Between a worm gearbox and its motor sits this flange. It holds the worm's bearing and oil seal, and stays on when the motor is removed. Datum: the housing's end face, with angles from the top.

- Housing: bore 55 mm; six M5 threads on a 64 mm circle at 25, 90 and 155 degrees on each side. Behind each motor stud is a pocket, 3 mm deep from the end face and 10 x 17 mm, longer toward the side, where the nut is slipped in.
- Bearing 30 x 55 x 13: its outer face is 6.5 mm inside the housing, with a 0.5 mm shim against it.
- Seal 30 x 47 x 7 on the worm's 30 mm journal, which ends 16.5 mm outside.
- Motor, IEC 63 B14: face at 20 mm, spigot 60 x 2.5, four M5 studs on a 75 mm circle at 45 degrees, 18 mm long. Their nuts are tightened from the side with an open spanner.

Worm thrust is 1.2 kN; the motor weighs about 6 kg. It is splashed. 4,000 a year.

The hard part is reaching four nuts within 20 mm of length. I keep the 90 mm disc between 7 and 20 mm and taper the neck behind it, with scallops at the studs where the spanner swings. The nuts seat at 8 mm, so a 4.7 mm nut leaves 1.3 mm of stud showing. The stud tips stand only 2 mm off the housing, so each nut goes on by way of the housing's pocket: 2 + 3 = 5 mm for a 4.7 mm nut.

The six housing screws go in from the motor side, with their heads sunk to a seat at 10 mm. They are separate from the motor's nuts, so taking the motor off does not loosen the flange or let oil out. Worm thrust puts 1,200 / 6 = 200 N on each.

A pilot 6 mm long presses on the shim and carries an O-ring groove. The seal sits partly inside the pilot, from 3 mm inside the housing to 4 mm outside, which saves length. The recess is 60.03 mm across.

It is die-cast in aluminium A380 and turned on both sides. Pockets in the motor face even out the walls, and two notches in the rim take a lever.

The part in build123d (millimetres):

```python
"""Input flange: z = 0 on the housing's end face, Z toward the motor, X toward the top."""

from functools import cache
from math import cos, radians, sin, tan
from build123d import *

DRAFT = 1.5
POCKET_DRAFT = 3
STOCK = 0.5
M5_CLEAR = 5.5
LENGTH = 120
BOSS_D = 9.5
PILOT_PLAY = 0.04
IN_BEARING = (30, 55, 13)
IN_SEAL = (30, 47, 7)
IN_BEARING_X = 40.5
SHIM_T = 0.5
MOTOR_X, B14_D, B14_SPIGOT, B14_SPIGOT_L, B14_CIRCLE = 80, 90, 60, 2.5, 75
B14_RECESS = B14_SPIGOT + 0.03
NUT_SEAT = 1
NUT_ROOM = 10
FLANGE_L, FLANGE_BACK, FLANGE_CONE_D, FLANGE_NECK_D = MOTOR_X - LENGTH / 2, 7, 77, 62
FLANGE_CIRCLE = 64
FLANGE_SEAT = 10
PRY_W = 9
PRY_DEPTH = 3
FLANGE_SPREAD, SPANNER_D, SPANNER_CIRCLE = 65, 23, 80  # three flange screws a side, spread to leave an open spanner room at the nuts
FLANGE_PILOT_L = LENGTH / 2 - IN_BEARING_X - IN_BEARING[2] - SHIM_T
FLANGE_RING, FLANGE_GROOVE_AT, IN_SEAL_Z = (52, 1.5), 1.5, -3
END_WALL = 4


def section(points):
    """Half the section of a round piece, from its (r, z) corners."""
    return Face(Wire.make_polygon([(r, 0, z) for r, z in points]))


def turned(points):
    return Solid.revolve(section(points), 360, Axis.Z)


def peg(d, tip, root, draft=DRAFT):
    """A round boss or core on Z: d across at its tip, wider toward its root."""
    return turned([(0, tip), (d / 2, tip), (d / 2 + abs(root - tip) * tan(radians(draft)), root), (0, root)])


def cored(hole, depth):
    """The tapered lead that the die leaves for a drill of this size."""
    return peg(hole - 0.3 - 2 * depth * tan(radians(POCKET_DRAFT)), -depth, STOCK, POCKET_DRAFT)


def polar(r, angle):
    return r * cos(radians(angle)), r * sin(radians(angle))


def bolt_circle(d, count, start):
    return [polar(d / 2, start + 360 * k / count) for k in range(count)]


def ring_groove(bore, o_ring, at):
    """The groove in a pilot below z = 0 that squeezes its O-ring by a fifth."""
    top, floor, root = bore / 2 - PILOT_PLAY / 2, -at - 1.4 * o_ring[1], bore / 2 - 0.8 * o_ring[1]
    return [(top, -at), (root, -at), (root, floor), (top, floor)]


FLANGE_HOLES = [polar(FLANGE_CIRCLE / 2, side + k * FLANGE_SPREAD) for side in (90, 270) for k in (-1, 0, 1)]
B14_HOLES = bolt_circle(B14_CIRCLE, 4, 45)
FLANGE_PILOT_R, LIP_R = (IN_BEARING[1] - PILOT_PLAY) / 2, IN_SEAL[1] / 2 - 1
FLANGE_BACK_SIDE = [(LIP_R - 1, -FLANGE_PILOT_L), (FLANGE_PILOT_R - 0.5, -FLANGE_PILOT_L), (FLANGE_PILOT_R, 1 - FLANGE_PILOT_L), (FLANGE_PILOT_R, 0), (B14_D / 2 + 2, 0)]
FLANGE_RECESS = [(B14_RECESS / 2 + 0.5, FLANGE_L), (B14_RECESS / 2, FLANGE_L - 0.5), (B14_RECESS / 2, FLANGE_L - B14_SPIGOT_L - 0.5), (B14_SPIGOT / 2 - 2, FLANGE_L - B14_SPIGOT_L - 0.5)]
FLANGE_SEAL_SEAT = [(IN_SEAL[1] / 2 + 1, IN_SEAL_Z + IN_SEAL[2] + 3), (IN_SEAL[1] / 2, IN_SEAL_Z + IN_SEAL[2] + 1), (IN_SEAL[1] / 2, IN_SEAL_Z), (LIP_R - 1, IN_SEAL_Z)]
FLANGE_GROOVE = ring_groove(IN_BEARING[1], FLANGE_RING, FLANGE_GROOVE_AT)
FLANGE_POCKETS = [(0, 13), (180, 13), (67, 11), (113, 11), (247, 11), (293, 11)]  # middle and half angle
FLANGE_CORE_D, FLANGE_CORES = 4.5, [polar(40, side + way * 34) for side in (0, 180) for way in (1, -1)]


def pry_notches():
    with BuildPart() as notches:
        with BuildSketch(Plane((0, 0, FLANGE_L + STOCK), z_dir=(0, 0, -1))), GridLocations(1, B14_D, 1, 2):
            RectangleRounded(PRY_W, PRY_W, 1)
        extrude(amount=PRY_DEPTH + STOCK, taper=POCKET_DRAFT)
    return notches.part


def flange_leads():
    return [Pos(*at, FLANGE_SEAT) * cored(M5_CLEAR, FLANGE_SEAT - 1) for at in FLANGE_HOLES]


@cache
def flange_casting():
    face = FLANGE_L + STOCK
    with BuildPart() as flange:
        add(peg(B14_D - 0.6, FLANGE_BACK, face))
        fillet(flange.edges().sort_by(Axis.Z)[0], 1)
        revolve(section([(0, -STOCK), (FLANGE_NECK_D / 2, -STOCK), (FLANGE_NECK_D / 2 + 0.2, 2), (FLANGE_CONE_D / 2, FLANGE_BACK), (0, FLANGE_BACK)]), Axis.Z)
        with PolarLocations(SPANNER_CIRCLE / 2, 4, 45):  # room for an open spanner to swing, and the seats of the motor nuts
            add(peg(SPANNER_D, FLANGE_BACK, -1), mode=Mode.SUBTRACT)
        add([Pos(at) * peg(NUT_ROOM, FLANGE_BACK + NUT_SEAT, FLANGE_BACK - 1, POCKET_DRAFT) for at in B14_HOLES], mode=Mode.SUBTRACT)
        add([Pos(at) * peg(BOSS_D - 0.5, -STOCK, FLANGE_BACK + 1) for at in FLANGE_HOLES])
        add(peg(IN_BEARING[1] + 2 * STOCK, -FLANGE_PILOT_L - STOCK, 0))
        revolve(section([(0, -7), (LIP_R - 0.2, -7), (LIP_R, IN_SEAL_Z + STOCK), (22.9, IN_SEAL_Z + STOCK), (23.1, 5.8), (29.2, 10.8), (29.6, face), (0, face)]), Axis.Z, mode=Mode.SUBTRACT)
        add([Pos(at) * peg(BOSS_D, FLANGE_SEAT, face) for at in FLANGE_HOLES], mode=Mode.SUBTRACT)
        add(flange_leads(), mode=Mode.SUBTRACT)
        with BuildSketch(Plane((0, 0, face), z_dir=(0, 0, -1))):
            for middle, half in FLANGE_POCKETS:
                SlotArc(Edge.make_circle(B14_CIRCLE / 2, start_angle=middle - half + 5, end_angle=middle + half - 5), 7.5)
            with Locations(*FLANGE_CORES):
                Circle(FLANGE_CORE_D / 2)
        extrude(amount=face - FLANGE_BACK - END_WALL, taper=POCKET_DRAFT, mode=Mode.SUBTRACT)
        add([pry_notches(), *[Pos(*at, face) * cored(M5_CLEAR, face - FLANGE_BACK - NUT_SEAT - 1.5) for at in B14_HOLES]], mode=Mode.SUBTRACT)
    return flange.part


with BuildPart() as flange:
    add(flange_casting())
    revolve(section(FLANGE_BACK_SIDE + [(B14_D / 2 + 2, FLANGE_L)] + FLANGE_RECESS + FLANGE_SEAL_SEAT), Axis.Z, mode=Mode.INTERSECT)
    revolve(section(FLANGE_GROOVE), Axis.Z, mode=Mode.SUBTRACT)
    with Locations(*FLANGE_HOLES, *B14_HOLES):
        Hole(M5_CLEAR / 2)

result = flange.part
```
